A small camera cradle tilts on a shaft held by a single upright. Design the upright, with the tilt axis and its inner face, towards the camera, as datum.

Two flanged bearings, 6 × 13 × 5 with flanges of 15 × 1.1, are bonded in. Their outer faces lie 3.5 and 17 mm behind the inner face. The shaft's 24 mm flange sits 3 mm deep in the upright. A belt pulls on the shaft with up to 30 N, 21.8 mm behind the inner face.

The upright stands on a plate 64 mm below the axis, in a rebate 30 × 8 mm, held by two M3 screws 20 mm apart. A belt housing slides on its outer face: two M3 threads 51 mm below the axis and 6 mm to either side, a 3 mm guide dowel 38.5 mm below and 6 mm to the rear, and an M2 screw in the front edge 28.5 mm below.

The cradle's stop is a screw head, 4.5 mm across, circling at 17.8 mm and reaching 2 mm into the upright's thickness. With the camera level it stands 9.7° forward of the top. Stop it at 17° down and 107° up. 20 a year.

The bearing seats, the stops and the belt housing's mounts all refer to the tilt axis, so I cut them from one piece of 6061, milled and bored, with a web 8 mm thick and 30 mm wide.

Eight millimetres alone would leave no room between the bearings. An 18 mm boss, 7.9 mm long on the outer face, puts their flange seats 11.3 mm apart. Both share one 13.02 mm bore, with 0.02 mm for bonding. A 25 mm recess, 4.6 mm deep, lets the shaft's flange turn inside the upright.

The outline itself makes the stops. The top is rounded to 15 mm, which the stop screw's head clears by 0.5 mm. At the front a shoulder 13.6 mm above the axis catches it at 17° down. At the rear a lug sticks out 4 mm, with its top 4.5 mm below the axis, and catches it at 107° up.

Inside corners have a 2.2 mm radius for a 4 mm cutter.

The part in FreeCAD (millimetres):

```python
"""Upright. The origin is on the tilt axis in the outer face, and the inner face is at z = 8; x runs to the rear, y up and z towards the camera."""

import FreeCAD as App
import Part
from FreeCAD import Vector
from math import atan2, cos, degrees, hypot, radians, sqrt

PITCH = {1.6: 0.35, 2: 0.4, 2.5: 0.45, 3: 0.5}  # ISO 261 coarse
CAP_HEAD = {1.6: (3, 1.5), 2: (3.8, 1.5), 2.5: (4.5, 2), 3: (5.5, 2.5)}  # ISO 4762: head, key
EDGE = 0.3
BOND = 0.02
PRESS = 0.02
TUBE_H = 74
BOTTOM_T, DECK_RIM, SPIGOT_H = 5, 4, 2
TUBE_Z = BOTTOM_T
DECK_Z = TUBE_Z + TUBE_H - SPIGOT_H
DECK_T = DECK_RIM + SPIGOT_H
DECK_TOP = DECK_Z + DECK_T
CAP_GAP = 0.5
CAP_H = 17.5
CAP_Z = DECK_TOP + CAP_GAP
CAP_TOP = CAP_Z + CAP_H
FOOT_T = 6
FOOT_REBATE = 1
FOOT_TOP = CAP_TOP + FOOT_T
TILT_Z = 170
UPRIGHT_W = 30
UPRIGHT_T = 8
UPRIGHT_BOTTOM = FOOT_TOP - FOOT_REBATE - TILT_Z
UPRIGHT_SCREW_U = 10
MOUNT_U, MOUNT_V, GUIDE_PIN_AT, GUIDE_PIN_D, LIP_SCREW_V = 6, -51, (6, -38.5), 3, -28.5
TILT_RANGE, OVERTRAVEL = (-15, 105), 2  # 120 degrees in all
STOP_SCREW_AT = (-3, 17.5)
STOP_R, STOP_LEAD = hypot(*STOP_SCREW_AT), degrees(atan2(*STOP_SCREW_AT))
DOWN_STOP_V, UP_STOP_V = (STOP_R * cos(radians(STOP_LEAD + a)) - CAP_HEAD[2.5][0] / 2 for a in (TILT_RANGE[0] - OVERTRAVEL, TILT_RANGE[1] + OVERTRAVEL))
LUG = (4, 5)  # up stop on the rear edge
INSIDE_R = 2.2  # inside corners for a 4 mm cutter
TILT_BEARING = (6, 13, 5, 15, 1.1)  # F686ZZ
BOSS_D, BOSS_H, SHAFT_ROOM_D, SHAFT_ROOM_H = 18, 7.9, 25, 4.6


def lead_in(d, at, direction, size=EDGE):
    return Part.makeCone(d / 2 + size, d / 2 - size, 2 * size, at, direction)


def tap_drill_depth(d, thread):
    return thread + 3 * PITCH[d]


def tapped_hole(d, thread, at, direction):
    hole = Part.makeCylinder(d / 2, thread, at, direction)
    return hole.fuse(Part.makeCylinder((d - PITCH[d]) / 2, tap_drill_depth(d, thread), at, direction))


def rim_at(shape, z):
    """The edges that lie flat at height z."""
    return [e for e in shape.Edges if abs(e.CenterOfMass.z - z) < 1e-4]


def near(edges, *points):
    return [min(edges, key=lambda e: e.CenterOfMass.distanceToPoint(p)) for p in points]


UPRIGHT_THREAD = 7.5


def upright_plate():
    """About the tilt axis. The front shoulder and the rear lug stop the cradle's stop screw."""
    half = UPRIGHT_W / 2
    shoulder = -sqrt(half**2 - DOWN_STOP_V**2)
    points = [(half, 0), (half, UP_STOP_V), (half + LUG[0], UP_STOP_V), (half + LUG[0], UP_STOP_V - LUG[1]), (half, UP_STOP_V - LUG[1] - LUG[0]),
              (half, UPRIGHT_BOTTOM), (-half, UPRIGHT_BOTTOM), (-half, DOWN_STOP_V), (shoulder, DOWN_STOP_V)]
    points = [Vector(x, y, 0) for x, y in points]
    top = Part.Arc(points[-1], Vector(0, half, 0), points[0]).toShape()
    outline = Part.Wire(Part.makePolygon(points).Edges + [top])
    plate = Part.Face(outline).extrude(Vector(0, 0, UPRIGHT_T))
    corners = [(half, UP_STOP_V), (half, UP_STOP_V - LUG[1] - LUG[0]), (shoulder, DOWN_STOP_V)]
    return plate.makeFillet(INSIDE_R, near(plate.Edges, *[Vector(x, y, UPRIGHT_T / 2) for x, y in corners]))


LIP_THREAD, TILT_SEAT_D = 5, TILT_BEARING[1] + BOND
UP, DOWN = Vector(0, 0, 1), Vector(0, 0, -1)

upright = upright_plate()
upright = upright.makeChamfer(EDGE, rim_at(upright, UPRIGHT_T))
boss = Part.makeCylinder(BOSS_D / 2, BOSS_H, Vector(0, 0, -BOSS_H))  # spreads the bearings
boss = boss.makeChamfer(EDGE, rim_at(boss, -BOSS_H))
upright = upright.fuse(boss).removeSplitter()

holes = [
    Part.makeCylinder(TILT_SEAT_D / 2, BOSS_H + UPRIGHT_T, Vector(0, 0, -BOSS_H)),
    Part.makeCylinder(SHAFT_ROOM_D / 2, SHAFT_ROOM_H, Vector(0, 0, UPRIGHT_T - SHAFT_ROOM_H)),
    lead_in(TILT_SEAT_D, Vector(0, 0, UPRIGHT_T - SHAFT_ROOM_H), DOWN),
    lead_in(TILT_SEAT_D, Vector(0, 0, -BOSS_H), UP),
]
for u in (-MOUNT_U, MOUNT_U):
    holes.append(Part.makeCylinder(3 / 2, UPRIGHT_T, Vector(u, MOUNT_V, 0)))
holes.append(Part.makeCylinder((GUIDE_PIN_D - PRESS) / 2, UPRIGHT_T, Vector(*GUIDE_PIN_AT, 0)))
for side in (-1, 1):
    holes.append(tapped_hole(3, UPRIGHT_THREAD, Vector(side * UPRIGHT_SCREW_U, UPRIGHT_BOTTOM, UPRIGHT_T / 2), Vector(0, 1, 0)))
holes.append(tapped_hole(2, LIP_THREAD, Vector(-UPRIGHT_W / 2, LIP_SCREW_V, UPRIGHT_T / 2), Vector(1, 0, 0)))
for hole in holes:
    upright = upright.cut(hole)

result = upright
Part.show(result)
```
